Every vehicle shows its fleet number at the back, where people can read it from a few metres and a camera can pick it out. It goes on the flat, painted ABS apron, to the vehicle's left of the charging socket.

Measured from the socket's centre, the flat and unobstructed area runs from 50 to 260 mm sideways, and from 90 mm below to 70 mm above. Screw heads and the apron's rounded edge lie beyond it. The apron itself must not be pierced, so that the hose can't drive water through it; the space behind it is open along the apron's lower edge, and drains there.

There is no load but washing, with brush and hose. The figures are applied later as film, so the face must be smooth and light in colour. Quantity: 20 a year.

The free area is 210 × 160 mm. A plate of 188 × 118 mm fills most of it and can still be placed with 11 mm to spare at each end and 21 above and below, so it needn't be set exactly.

It is a plain laser-cut blank of 2 mm 5052 in white powder coat. At 20 a year a blank needs no tool, and 2 mm keeps it flat while it is handled and lettered. It weighs 188 × 118 × 2 × 0.0027 = 120 g.

There are no holes. The apron may not be pierced, so the whole back, some 220 cm², is left for adhesive, and the whole face for the figures. The corners have a radius of 4 mm, so that a brush or a sleeve doesn't catch on them.

The part in CadQuery (millimetres):

```python
"""Rear number plate. The origin is the middle of its back, not the charging socket's centre."""

import cadquery as cq

SHEET = 2
REAR_PLATE = (188, 118)

plate = (
    cq.Workplane("XY")
    .rect(*REAR_PLATE)
    .extrude(SHEET)
    .edges("|Z")
    .fillet(4)
)

result = plate
```
